Inside a freezer drawer, cross walls part the compartments and hold up one edge of the upper box on either side. Six go into each rack, 6,000 a year. Heights count from the underside of the drawer's 1.2 mm floor, widths from its middle. The side wall and the low lip have inner faces at 65 mm left and right. The floor has four slots, 8.2 × 1.4 mm, at 17.5 and 52.5 mm each side; the side wall has one, open at its top edge, 51.8 to 60 mm up. A rail to be joined has its inner face 65.2 mm right, 62.8 to 76.8 mm up. A fixed bump 15 mm wide and 1 mm high passes under the middle. Boxes are 88 mm long at 93.5 mm pitch, weigh 125 g and sit at 41.5 mm; lower boxes need 38 mm of height. A deck lies at 78.3 mm.

Both boxes need a seat at the same height, from one sheet. I cut one tongue below the seat line and bend it forward, and cut two above it and bend them rearward. A strap 36 mm wide between the upper openings carries the 82 mm front ledge. The rear ledges stand on roots outside the front opening.

Each ledge reaches 15 mm from the plate's middle. Between two cross walls, a box pushed fully to one side still has 10 mm of bearing. The undersides lie at 40.3 mm, clear of the lower boxes.

The sheet is stainless 304, 1.2 mm like the floor, so tabs and slots fuse evenly. Five tabs end 0.2 mm short of the outer faces, which keeps the welds sunk. An ear 12 mm long, turned at the right edge, takes the rail. The plate has 0.4 mm of play at each side, and a notch over the bump.

At 6,000 a year a progressive die, at tens of thousands of euros, does not pay. A laser cuts the blank, and simple bending tools turn the tongues and the ear. The slits beside the tongues and under the ear are 1.8 mm wide, 1.5 times the thickness. Between the front and rear tongues the flat blank leaves 1.6 mm, too narrow for a punch held to that rule but easy for the laser.

The part in CadQuery (millimetres):

```python
"""Divider. A cross wall on tabs: the lower tongue is bent forward as a ledge, the upper ones rearward."""

from math import pi, sqrt
import cadquery as cq

T = 0.8  # gauge of frame and clips
WALL = 1.2  # gauge of drawers and dividers, for a tug of 100 N at the handle
R, RO = WALL, 2 * WALL  # their bend radii; a square bend has one thickness inside
K = 0.38  # neutral line at that radius
SLIT = 1.8  # round tongues and under ears
RELIEF = 3.5  # bend reliefs under the ears and at the floor's corners
GAP = 0.2  # at a welded corner, and round a tab in its slot
CORNER = 2
WIDTH = 138
HEIGHT = 159
LEVELS = 2
LEVEL = (HEIGHT - T) / LEVELS
CHANNEL_W = WIDTH - 2 * T
SIDE_PLAY, HEAD_ROOM = 1.2, 1.5  # the rail lies flush with the lip below it
DRAWER_W, DRAWER_H = CHANNEL_W - 2 * (T + SIDE_PLAY), LEVEL - T - HEAD_ROOM
INNER_W = DRAWER_W - 2 * WALL
LEDGE_Z, LEDGE, LEDGE_CORNER = 41.5, 15, 5  # seat of the upper boxes; reach from a wall's middle
FORE_LEDGE_W = 82
AFT_LEDGE_W = 116
TONGUE = LEDGE - R - WALL / 2 + pi / 2 * (R + K * WALL)  # a ledge before it is bent
STRAP = 36  # carries a divider's fore ledge and parts the aft ledge in two
SIDE_H = 60
RAIL_H, RAIL_T = 14, 1
RAIL_Z = DRAWER_H - RAIL_H / 2
EAR = 12  # weld lap for the rail
TABS, TAB, TAB_PITCH = 4, 8, 35  # a divider's tabs stand in slots of floor and side wall
DIVIDER_PLAY = 0.4  # to the side wall and to the lip
TRACK_W = 20
X, Y, Z = cq.Vector(1, 0, 0), cq.Vector(0, 1, 0), cq.Vector(0, 0, 1)


def flange(heel, run, rise, width, reach):
    """A bend and its leg: sheet that comes along run turns toward rise. heel: middle of the outside corner."""
    s = sqrt(0.5)
    return (
        cq.Workplane(cq.Plane(heel, run, run.cross(rise)))
        .moveTo(-RO, 0)
        .threePointArc((-RO + RO * s, RO - RO * s), (0, RO))
        .lineTo(0, reach)
        .lineTo(-WALL, reach)
        .lineTo(-WALL, RO)
        .threePointArc((-RO + R * s, RO - R * s), (-RO, WALL))
        .close()
        .extrude(width / 2, both=True)
    )


def window(width, way):
    """The opening that a ledge leaves in its wall, above (1) or below (-1) it."""
    height = TONGUE + SLIT
    bottom = LEDGE_Z - RO if way > 0 else LEDGE_Z + R - height
    return (
        cq.Workplane("XY", origin=(0, 0, bottom))
        .box(width + 2 * SLIT, WALL, height, centered=(True, True, False))
        .edges("|Y and >Z" if way > 0 else "|Y and <Z")
        .fillet(LEDGE_CORNER + SLIT)
    )


aft_w = (AFT_LEDGE_W - STRAP) / 2 - SLIT
shoulder = (AFT_LEDGE_W - FORE_LEDGE_W) / 2 - SLIT
root, tab_l = R + WALL / 2, WALL - GAP  # the tabs end short, so that their welds lie sunk

divider = (
    cq.Workplane("XY", origin=(0, 0, WALL))
    .box(INNER_W - 2 * DIVIDER_PLAY, WALL, DRAWER_H - WALL, centered=(True, True, False))
    .edges("|Y and <Z")
    .chamfer(CORNER)  # clears the drawer's bends
    .edges("|Y and >Z and <X")
    .fillet(CORNER)
)
track = cq.Workplane("XY", origin=(0, 0, WALL)).box(TRACK_W, WALL, 2 * SLIT).edges("|Y").fillet(R)
divider = divider.cut(track)  # clears the out-stop

floor_tabs = (
    cq.Workplane("XZ", origin=(0, 0, WALL - tab_l / 2))
    .rarray(TAB_PITCH, 1, TABS, 1)
    .rect(TAB, tab_l)
    .extrude(WALL / 2, both=True)
)
side_tab_l = tab_l + DIVIDER_PLAY
side_tab = cq.Workplane(
    "XY", origin=(DIVIDER_PLAY - INNER_W / 2 - side_tab_l / 2, 0, SIDE_H - TAB / 2)
).box(side_tab_l, WALL, TAB)
divider = divider.union(floor_tabs).union(side_tab)

divider = divider.cut(window(FORE_LEDGE_W, -1))
for side in (-1, 1):
    divider = divider.cut(window(aft_w, 1).translate((side * (AFT_LEDGE_W - aft_w) / 2, 0, 0)))
reliefs = (
    cq.Workplane("XZ", origin=(0, 0, LEDGE_Z - RO))
    .rarray(AFT_LEDGE_W + SLIT, 1, 2, 1)
    .slot2D(RELIEF, SLIT, 90)
    .extrude(WALL / 2, both=True)
)
divider = divider.cut(reliefs)  # round reliefs at the aft ledges' roots

fore_ledge = (
    cq.Workplane("XY", origin=(0, -(LEDGE + root) / 2, LEDGE_Z))
    .rect(FORE_LEDGE_W, LEDGE - root)
    .extrude(-WALL)
    .edges("|Z and <Y")
    .fillet(LEDGE_CORNER)
)
aft_ledges = (
    cq.Workplane("XY", origin=(0, (LEDGE + root) / 2, LEDGE_Z))
    .rarray(AFT_LEDGE_W - aft_w, 1, 2, 1)
    .rect(aft_w, LEDGE - root)
    .extrude(-WALL)
    .edges("|Z and >Y")
    .fillet(LEDGE_CORNER)
)
divider = divider.union(flange((0, WALL / 2, LEDGE_Z - WALL), -Z, -Y, STRAP, RELIEF)).union(fore_ledge)
for side in (-1, 1):
    heel = (side * (AFT_LEDGE_W - shoulder) / 2, -WALL / 2, LEDGE_Z)
    divider = divider.union(flange(heel, Z, Y, shoulder, RELIEF))
divider = divider.union(aft_ledges)

# an ear for the rail
ear_x = DRAWER_W / 2 - RAIL_T
ear_room = cq.Workplane("XY", origin=(ear_x, 0, RAIL_Z)).box(2 * RO, WALL, RAIL_H)
ear_slit = (
    cq.Workplane("XZ", origin=(ear_x, 0, DRAWER_H - RAIL_H - SLIT / 2))
    .slot2D(2 * RELIEF, SLIT)
    .extrude(WALL / 2, both=True)
)
ear = flange((ear_x, -WALL / 2, RAIL_Z), X, Y, RAIL_H, EAR).faces(">Y").edges("|X").fillet(CORNER)

result = divider.cut(ear_room).cut(ear_slit).union(ear)
```
